Under the nose of a small robot car a single roller must follow every turn. This part holds it. Datum: the vertical pivot axis, with heights from the floor, in mm.

The roller is 15 in diameter and 21 wide, with its axis 9 from the pivot at height 7.5. It turns on a 3 mm steel pin, 26 long overall, with a 4.6 head and a knurl under the head. A 4 mm steel stem comes down the pivot axis with its knurled tip lowest, reaching height 14.5. It turns in a housing whose lower face, 8.4 across, bears on this part at height 21.

The part must swing right round. Sheet metal lies above height 16.3 ahead of the pivot, and a circuit board stands outside a 22 radius above height 14.2.

It carries 4 N and meets small edges on the floor while the roller trails. Dry rooms; 3,000 needed annually.

Two steel pins have to stay fast in thin plastic, so I mould the fork in PA6-GF30, which is stiff and creeps little. It bears little stretch, though. The holes are therefore only 0.03 mm under the pins, and the knurls do the holding.

Two cheeks, about 2 mm thick and 26 mm apart outside, leave about 0.45 mm beside each end of the roller. A 2.5 mm plate joins them, with an apron down the heel for stiffness. The plate's top is at 15.5 mm, 0.8 mm under the sheet. Only an 8 mm neck rises further, to the housing's face. The stem is pressed 6.5 mm into neck and plate.

At the height of the circuit board the cheeks sweep a 19.9 mm radius, inside the 22 mm allowed.

From the axle to the heel the cheeks rise from 1.5 to 8 mm above the floor. On edges up to about 4 mm the roller touches first, not the cheeks.

CAD program (CadQuery, mm):

```python
"""Caster fork. About its pivot, with z from the floor; the roller lies at -y."""

from math import radians, tan
import cadquery as cq

SLIM_DRAFT = 0.6  # ribs, bosses and bores
ROOT_R = 0.45  # where ribs, bosses and walls meet a floor
GAP = 0.1  # of a slip fit
TRAIL = 9
ROLLER_R = 7.5
FORK_W, CHEEK_T, CHEEK_R, CHEEK_LEAD, CHEEK_Z = 26, 2.1, 7, 2, 1.5
HEEL_Z, HEEL_R = 8, 2  # the cheeks rise from the axle to the heel, so that the roller meets an edge first
FORK_TOP, FORK_PLATE, FORK_PLATE_FRONT, FORK_HEEL, FORK_APRON_Z = 15.5, 2.5, (4.8, 3), 5.4, 10
NECK_D, NECK_TOP, NECK_BORE = 8, 21, 6.5
AXLE_D = 3
AXLE_HEAD = (4.6, 0.6)
FORK_GRIP = 0.03  # on the diameter of axle and stem: their knurls hold them, and glass-filled nylon bears little stretch
STEM_D = 4

Nearest = cq.selectors.NearestToPointSelector


def cone(d, height, draft=SLIM_DRAFT):
    """A drafted pin, d across at z = 0, that narrows towards z = height."""
    return (
        cq.Workplane("XZ")
        .polyline([(0, 0), (d / 2, 0), (d / 2 - abs(height) * tan(radians(draft)), height), (0, height)])
        .close()
        .revolve(360, (0, 0), (0, 1))
    )


def lean(z):
    return (FORK_TOP - z) * tan(radians(SLIM_DRAFT))


def cheek_room(reach):
    """The drafted room between the fork's cheeks."""
    low, high = [FORK_W / 2 - CHEEK_T + lean(z) for z in (0, FORK_TOP)]
    return (
        cq.Workplane("XZ", origin=(0, reach, 0))
        .polyline([(low, 0), (high, FORK_TOP), (-high, FORK_TOP), (-low, 0)])
        .close()
        .extrude(2 * reach)
    )


AXLE_X = FORK_W / 2 - AXLE_HEAD[1]  # under its head

nose, under = (-TRAIL - CHEEK_LEAD, CHEEK_Z + CHEEK_R), FORK_TOP - FORK_PLATE
heel = (FORK_HEEL - lean(HEEL_Z), HEEL_Z)

cheeks = (
    cq.Workplane("YZ", origin=(-FORK_W / 2, 0, 0))
    .moveTo(nose[0], FORK_TOP)
    .threePointArc((nose[0] - CHEEK_R, nose[1]), (nose[0], CHEEK_Z))
    .lineTo(-TRAIL, CHEEK_Z)
    .lineTo(*heel)
    .lineTo(FORK_HEEL, FORK_TOP)
    .close()
    .extrude(FORK_W)
    .edges(Nearest((0, -TRAIL, CHEEK_Z)) + Nearest((0, *heel)))
    .fillet(HEEL_R)
    .cut(cheek_room(3 * TRAIL))
)

# a plate and its apron, whose front follows the roller
back = FORK_HEEL - lean(FORK_APRON_Z)
inside = (back - CHEEK_T, under)
bridge = (
    cq.Workplane("YZ", origin=(-FORK_W / 2, 0, 0))
    .polyline([(-FORK_PLATE_FRONT[0], FORK_TOP), (FORK_HEEL, FORK_TOP), (back, FORK_APRON_Z),
               (back - CHEEK_T + GAP, FORK_APRON_Z), inside, (-FORK_PLATE_FRONT[1], under)])
    .close()
    .extrude(FORK_W)
    .edges(Nearest((0, *inside)))
    .fillet(ROOT_R / 2)
)

fork = (
    cheeks.union(bridge)
    .union(cone(NECK_D, NECK_TOP - FORK_TOP).translate((0, 0, FORK_TOP)))
    .edges("%CIRCLE")
    .edges(Nearest((0, 0, FORK_TOP)))
    .fillet(ROOT_R)
)
fork = (
    fork.faces(">Z")
    .workplane(origin=(0, 0, NECK_TOP))
    .hole(STEM_D - FORK_GRIP, NECK_BORE)
    .faces(">X")
    .workplane(origin=(FORK_W / 2, -TRAIL, ROLLER_R))
    .cboreHole(AXLE_D - FORK_GRIP, AXLE_HEAD[0] + 2 * GAP, AXLE_HEAD[1])
)
fork = (
    fork.edges("%CIRCLE")
    .filter(lambda e: e.radius() < AXLE_D / 2 and abs(e.Center().x - AXLE_X) < 0.01)
    .chamfer(0.2)
)
fork = fork.faces(">Z").edges(cq.selectors.RadiusNthSelector(0)).chamfer(0.3)

result = fork
```
